The cable drum on a rescue robot turns on a short stub shaft at each end, and one design should serve both ends. From the outer face of the drum's 5 mm end flange, which has a 30.3 mm centre hole and four M5 threads on a 56 mm circle, a 25 × 42 × 9 mm bearing sits from 22 to 31 mm; at one end a chain sprocket of 30 mm bore, with an 8 mm key and a 44 mm hub, sits from 5 to 16 mm. A 12.4 mm slip ring body enters along the axis, and a fixed case with a 72 mm hole surrounds the root. The chain drives with up to 8 N·m, the bearing carries about 0.4 kN, and 24 are needed yearly.

Loads are low, so 6061 turned from bar will do. Even with the bearing's whole 0.4 kN acting 21.5 mm from the root, the moment is 8.6 N·m, under 4 MPa in the 30 mm shaft.

A 30 mm spigot, 5 mm long, centres the stub in the drum's flange. A 70 mm collar, 5 mm thick, takes four countersunk M5 screws and turns inside the 72 mm hole. The flush heads lie just outside the sprocket's 44 mm hub, which can therefore seat against the collar.

The 30 mm diameter runs on to 22 mm, where it forms the shoulder for the bearing's 25 mm journal. The key seat is 14 mm long and centred 13 mm from the drum's flange, under the sprocket. It is cut in both stubs, so either fits either end. A 12.5 mm bore takes the slip ring.

CAD program (build123d, mm):

```python
"""Drum stub."""

import math
from build123d import *

def polar(r, angle, at=(0, 0)):
    return (at[0] + r * math.cos(math.radians(angle)), at[1] + r * math.sin(math.radians(angle)))


def circle_of(count, pcd, start=0, at=(0, 0)):
    return [polar(pcd / 2, start + 360 * k / count, at) for k in range(count)]


CLEARANCE = {3: 3.4, 4: 4.5, 5: 5.5, 6: 6.6, 8: 9, 10: 11, 12: 13.5}
KEYS = {10: (3, 3, 1.8), 12: (4, 4, 2.5), 14: (5, 5, 3), 15: (5, 5, 3), 22: (6, 6, 3.5), 28: (8, 7, 4), 30: (8, 7, 4), 50: (14, 9, 5.5)}  # DIN 6885 by shaft: wide, high, sunk
TIGHT = 0.01
LEAD_IN = 0.5
HULL_Y = 185
BRACKET_T = 8
REEL_PLATE_T = 5
REEL_Y = HULL_Y + BRACKET_T
REEL_OUT = REEL_Y + REEL_PLATE_T
DRUM_HALF = 158
DRUM_T = 5
STUB_SCREWS = circle_of(4, 56)
WAYS = {"+X": (1, 0, 0), "-X": (-1, 0, 0), "+Y": (0, 1, 0), "-Y": (0, -1, 0), "+Z": (0, 0, 1), "-Z": (0, 0, -1)}


def spot(point, level, axis):
    u, v = point
    return {"X": (level, u, v), "Y": (u, level, v), "Z": (u, v, level)}[axis[-1]]


def facing(way, at=(0, 0, 0), x=None):
    """A place at a point, with its z axis along the way."""
    x = x or ("+Y" if way[-1] == "X" else "+X")
    return Plane(at, x_dir=WAYS.get(x, x), z_dir=WAYS.get(way, way)).location


def outline(*points):
    """A polygon; a third number rounds that corner."""
    with BuildSketch(mode=Mode.PRIVATE) as sketch:
        flat = [p[:2] for p in points]
        Polygon(*(flat if turning(flat) > 0 else flat[::-1]), align=None)
        for u, v, radius in (p for p in points if len(p) == 3 and p[2]):
            fillet(sketch.vertices().sort_by_distance((u, v, 0))[0], radius)
    return sketch.sketch


def turning(points):
    return sum(a[0] * b[1] - a[1] * b[0] for a, b in zip(points, [*points[1:], points[0]]))


def wraps(circles):
    """Angles at which a band meets and leaves each (u, v, r), given anticlockwise."""
    leave = [math.degrees(math.atan2(b[1] - a[1], b[0] - a[0]) - math.acos((a[2] - b[2]) / math.dist(a[:2], b[:2])))
             for a, b in zip(circles, [*circles[1:], circles[0]])]
    return [(leave[k - 1], leave[k - 1] + (leave[k] - leave[k - 1]) % 360) for k in range(len(circles))]


def wrapped(*circles):
    """The outline of a band round circles."""
    arcs = [[polar(c[2], a, c) for a in (meet, (meet + leave) / 2, leave)] for c, (meet, leave) in zip(circles, wraps(circles))]
    with BuildSketch(mode=Mode.PRIVATE) as sketch:
        with BuildLine():
            for k, arc in enumerate(arcs):
                Line(arcs[k - 1][2], arc[0])
                ThreePointArc(*arc)
        make_face()
    return sketch.sketch


def slot(a, b, wide):
    return wrapped((*a, wide / 2), (*b, wide / 2))


def spun(profile, edge=0):
    """The solid of a (diameter, z) profile about z, its square outside corners chamfered."""
    points = [Vector(d / 2, z) for d, z in profile]
    sense, broken = math.copysign(1, turning(profile)), []
    for before, here, after in zip([points[-1], *points], points, [*points[1:], points[0]]):
        a, b = here - before, after - here
        square = a.normalized().cross(b.normalized()).Z * sense > 0.99
        if edge and here.X and square and min(a.length, b.length) > 2.4 * edge:
            broken += [here - a.normalized() * edge, here + b.normalized() * edge]
        else:
            broken.append(here)
    return revolve(Plane.XZ * outline(*((p.X, p.Y) for p in broken)), Axis.Z, mode=Mode.PRIVATE)


def turn(*profile, edge=LEAD_IN, at=Location()):
    add(at * spun(profile, edge))


def steps(start, *sizes):
    """Profile points from a z and (diameter, z at which it ends) in turn."""
    starts = [start, *(z for _, z in sizes)]
    return [point for (d, end), begin in zip(sizes, starts) for point in ((d, begin), (d, end))]


def stepped(start, outside, inside=None, edge=LEAD_IN, at=Location()):
    """A turned body from the steps of its outside and of its bore."""
    turn(*steps(start, *outside), *steps(start, *(inside or [(0, outside[-1][1])]))[::-1], edge=edge, at=at)


def sink(points, profile, level, way):
    """Holes of a (diameter, depth) profile into the face at that level, which looks that way."""
    tool = spun([(0, 0), *((d, -deep) for d, deep in profile), (0, -profile[-1][1])])
    if points:
        add([facing(way, spot(p, level, way)) * tool for p in points], mode=Mode.SUBTRACT)


def countersink(points, m, deep, level, way="+Z"):
    sink(points, [(2.24 * m, 0), (CLEARANCE[m], (2.24 * m - CLEARANCE[m]) / 2), (CLEARANCE[m], deep)], level, way)


def key_shape(d, middle, long):
    wide = KEYS[d][0]
    return slot((0, middle - (long - wide) / 2), (0, middle + (long - wide) / 2), wide)


def keyseat(d, middle, long, count=1):
    """Seats of keys in a shaft along z, the first toward +x."""
    sunk = KEYS[d][2]
    for way in circle_of(count, 2):
        floor = Plane((0, 0, 0), x_dir=(-way[1], way[0], 0), z_dir=(*way, 0)).offset(d / 2 - sunk)
        extrude(floor * key_shape(d, middle, long), amount=sunk + 1, dir=floor.z_dir, mode=Mode.SUBTRACT)


shoulder = REEL_OUT - 13 - DRUM_HALF - DRUM_T
with BuildPart() as stub:
    stepped(-DRUM_T, [(30, 0), (70, 5), (30, shoulder), (25 + TIGHT, shoulder + 9)], [(12.5, shoulder + 9)])
    keyseat(30, 13, 14)
    countersink(STUB_SCREWS, 5, 5, 5)

result = stub.part
```
